This floor plate carries a 5 kg clean-room instrument on a shelf and earths its frame. Positions are in mm from the plate's centre and underside. Shelf screws, M4, stand at x ±134.3, y ±71.8. End covers reach x ±137.5. Side panels, 6 thick and 226 wide at the foot, finish flush at y ±75 and are held by M2.5 screws at x −101, 0 and 101, z 3.25. M3 screws from below hold pillars at x ±120.5, y ±65.5, and nothing may project underneath. M3 screws from above hold circuit boards and cable ties at x −119, −70, −15 and 40, each with y ±57, and at (−104, −14), (−104, 12), (−45, 0), (113, −57), (113, 8), (−14, 30), (−22, −23), (106, 34), (106, 57) and (128, 39). The earth screw is at (58, −59). We need 200 a year.

The load is light, so the screws set the thickness. At 6.5 mm the M2.5 edge threads lie in mid-thickness with 2 mm of metal on either side, and the board screws' M3 threads run through the full 6.5 mm.

The plate is milled from 6061-T6, which suits 200 a year and keeps it near 0.7 kg. Nickel plating conducts, so the earth screw reaches the panels and covers.

Each long edge has a recess 226.4 wide and 6 deep, which leaves the panel 0.2 mm at either end. Round reliefs of 2.5 mm radius let the panel's square corners seat.

The pillar screws sit in counterbores 3.2 deep. These hide a 3 mm head and leave 3.3 mm under it. The 4.5 mm shelf holes leave only 0.95 mm to the plate's edges. That is thin, but the shelf's hole pattern and the outline fix it.

The part in FreeCAD (millimetres):

```python
"""Base."""

import math

import FreeCAD as App
import Part
from FreeCAD import Vector

UP, DOWN = Vector(0, 0, 1), Vector(0, 0, -1)
SIDES = (-1, 1)
PITCH = {2: 0.4, 2.5: 0.45, 3: 0.5, 4: 0.7, 5: 0.8, 8: 1}  # M8 is fine
CLEAR = {2: 2.2, 2.5: 2.7, 3: 3.4, 4: 4.5}
COUNTERBORE = {2.5: 5, 3: 6}
FLUSH = 3.2  # the counterbore that hides an M3 head
LENGTH = 275
DEPTH = 150
BASE_T, BASE_CORNER = 6.5, 1
FOOT_HOLE, FOOT_INSET = 4.5, 3.2
PANEL_T, PANEL_FACE = 6, 226
PANEL_IN = DEPTH / 2 - PANEL_T
SEAM = 0.2
PANEL_SCREW_X = (-101, 0, 101)
RELIEF_R = 2.5
DECK_POST_SPAN = (241, 131)
BOARD_TIES = ((113, 8), (-14, 30), (-22, -23))  # the screws: power, lift home and spin motor leads
MAIN_SCREWS = (*[(x, s * 57) for x in (-119, -70, -15, 40) for s in SIDES], (-104, -14), (-104, 12), (-45, 0), (113, -57))
EARTH_AT = (58, -59)
POWER_STANDOFFS = ((106, 34), (106, 57), (128, 39))
MAIN_HOLES = (*MAIN_SCREWS, *BOARD_TIES, *POWER_STANDOFFS)


def square(along, across, x=0, y=0):
    return [(x + i * along / 2, y + j * across / 2) for i in SIDES for j in SIDES]


DECK_POSTS = square(*DECK_POST_SPAN)


def bore(d, depth, at, into):
    return Part.makeCylinder(d / 2, depth, at, into)


def drilled(d, depth, at, into):
    tip = Part.makeCone(d / 2, 0, 0.3 * d, at + into * depth, into)
    return bore(d, depth, at, into).fuse(tip)


def tapped(d, depth, at, into):
    return bore(d, depth, at, into).fuse(drilled(d - PITCH[d], depth + 3 * PITCH[d], at, into))


def counterbored(d, sink, through, at, into):
    return bore(CLEAR[d], through, at, into).fuse(bore(COUNTERBORE[d], sink, at, into))


def panel_threads(z):
    return [tapped(2.5, 7.5, Vector(x, s * PANEL_IN, z), Vector(0, -s, 0)) for x in PANEL_SCREW_X for s in SIDES]


def line(a, b):
    return Part.LineSegment(Vector(*a), Vector(*b)).toShape()


def arc(a, b, c):
    return Part.Arc(Vector(*a), Vector(*b), Vector(*c)).toShape()


def outline():
    """The right side and the rear, then the same turned half round."""
    x, y = LENGTH / 2, DEPTH / 2
    c = BASE_CORNER
    k = c * (1 - math.sqrt(0.5))
    w = PANEL_FACE / 2 + SEAM
    r = RELIEF_R
    half = [
        line((x, c - y), (x, y - c)),
        arc((x, y - c), (x - k, y - k), (x - c, y)),
        line((x - c, y), (w, y)),
        # the panels are let in
        line((w, y), (w, PANEL_IN)),
        arc((w, PANEL_IN), (w - r, PANEL_IN - r), (w - 2 * r, PANEL_IN)),  # corner reliefs
        line((w - 2 * r, PANEL_IN), (2 * r - w, PANEL_IN)),
        arc((2 * r - w, PANEL_IN), (r - w, PANEL_IN - r), (-w, PANEL_IN)),
        line((-w, PANEL_IN), (-w, y)),
        line((-w, y), (c - x, y)),
        arc((c - x, y), (k - x, y - k), (-x, y - c)),
    ]
    return Part.Wire(half + [e.rotated(Vector(0, 0, 0), UP, 180) for e in half])


base = Part.Face(outline()).extrude(UP * BASE_T)

holes = [
    bore(FOOT_HOLE, BASE_T, Vector(x, y, BASE_T), DOWN)
    for x, y in square(LENGTH - 2 * FOOT_INSET, DEPTH - 2 * FOOT_INSET)  # for the host's M4 screws
]
holes += panel_threads(BASE_T / 2)
holes += [bore(3, BASE_T, Vector(x, y, BASE_T), DOWN) for x, y in (*MAIN_HOLES, EARTH_AT)]
holes += [counterbored(3, FLUSH, BASE_T, Vector(x, y, 0), UP) for x, y in DECK_POSTS]

result = base.cut(holes).removeSplitter()
Part.show(result)
```
